Design the rigid disc of a vacuum lifter's pad. Atmospheric pressure presses it on a stone slab at up to 73 kPa, and the lifter has to be carried by hand, so weight counts.

Datum: the pad axis and the mounting face.
- A steel flange bolts on with four M8 at 110 x 42 mm. The bolts reach 8.4 mm into the disc.
- A 29.8 mm pilot stands 8 mm out of the flange, with a 4 mm weld bead round its root.
- A G1/4 hose elbow screws in 68 mm from the axis, on the centre line that crosses the 110 mm rows of bolts at their middle.
- The rubber seal's channel grips a rim of 310 mm diameter, 7 mm thick, reaching in to 284 mm. The rim is flush with the load side.
- A 270 mm rubber facing is glued on the load side.

No bolt hole may leak. Our lathe takes 300 mm at most. 150 a year.

At 310 mm the disc is too big for the lathe, so a laser-cut round of 6061-T6 is milled on both sides, drilled and tapped in a jig, and powder-coated. The threads and the centre recess are masked: the coat would clog the threads and take up most of the 0.1 mm round the pilot. The disc weighs about 2.2 kg; in steel the same shape would be 6.4 kg.

The hub is 176 mm across and 16 mm thick, which takes in the bolts and the port. Outside it the disc is 9 mm. If the slab gave no support there, 73 kPa would bend it at the hub's edge with less than 25 MPa.

The M8 holes are blind, so they cannot leak. They have 10.5 mm of thread, and 1.5 mm of metal stays under the drill's point. The centre recess is 30 mm wide and 9 mm deep, 1 mm more than the pilot. Its mouth is opened to 40 mm for 4.5 mm, so the disc seats on the flange and not on the weld.

A 2 mm step at 284 mm thins the rim to 7 mm for the seal's channel. A 1 mm chamfer helps the seal over the edge.

The model, in FreeCAD:

```python
"""Suction plate."""

import FreeCAD as App
import Part
from FreeCAD import Vector

SIDES = (-1, 1)
G14 = 13.16
WELD_LEG = 4  # MAG fillets
SPIGOT_D = 30
PAD_BOLTS = [(s * 55, t * 21) for s in SIDES for t in SIDES]
HUB_D, HUB_T, HUB_R = 176, 7, 5
PLATE_D, PLATE_T = 310, 16  # its rim carries the rubber seal
PILOT_L, BEAD_ROOM_D, BEAD_ROOM_L = 8, SPIGOT_D + 2 * WELD_LEG + 2, WELD_LEG + 0.5  # the hub clears the flange's weld
PAD_THREAD = 10.5  # the bolt holes are blind
RIM_D, RIM_STEP, RIM_CHAMFER = 284, 2, 1  # the seal grips the rim
PAD_PORT_Z = 68


def drilled(d, depth, thread, thread_depth):
    """A blind hole up from z = 0, with the drill's point; a thread is plain, at its major diameter."""
    point = 0.3 * d
    drill = Part.makeCylinder(d / 2, depth)
    tip = Part.makeCone(d / 2, 0, point, Vector(0, 0, depth))
    return drill.multiFuse([tip, Part.makeCylinder(thread / 2, thread_depth)]).removeSplitter()


def half_section(*points):
    """The section (r, z) of a round piece."""
    corners = [Vector(r, 0, z) for r, z in points]
    return Part.Face(Part.makePolygon(corners + corners[:1]))


RIM_EDGE = [(RIM_D / 2, HUB_T), (RIM_D / 2, HUB_T + RIM_STEP), (PLATE_D / 2 - RIM_CHAMFER, HUB_T + RIM_STEP), (PLATE_D / 2, HUB_T + RIM_STEP + RIM_CHAMFER), (PLATE_D / 2, PLATE_T)]

recess = PILOT_L + 1
section = half_section((0, recess), (SPIGOT_D / 2, recess), (SPIGOT_D / 2, BEAD_ROOM_L + 0.5), (SPIGOT_D / 2 + 0.5, BEAD_ROOM_L),
                       (BEAD_ROOM_D / 2, BEAD_ROOM_L), (BEAD_ROOM_D / 2, 0.5), (BEAD_ROOM_D / 2 + 0.5, 0), (HUB_D / 2, 0), (HUB_D / 2, HUB_T),
                       *RIM_EDGE, (0, PLATE_T))
plate = section.revolve(Vector(0, 0, 0), Vector(0, 0, 1), 360)

hub_edge = [e for e in plate.Edges
            if isinstance(e.Curve, Part.Circle) and abs(e.Curve.Radius - HUB_D / 2) < 1e-3 and abs(e.Curve.Center.z) < 1e-3]
plate = plate.makeFillet(HUB_R, hub_edge)

bolt_hole = drilled(6.8, PAD_THREAD + 2, 8, PAD_THREAD)
holes = [bolt_hole.translated(Vector(x, y, 0)) for x, y in PAD_BOLTS]
holes.append(Part.makeCylinder(G14 / 2, PLATE_T + 2, Vector(0, PAD_PORT_Z, -1)))
plate = plate.cut(holes)

result = plate.removeSplitter()
Part.show(result)
```
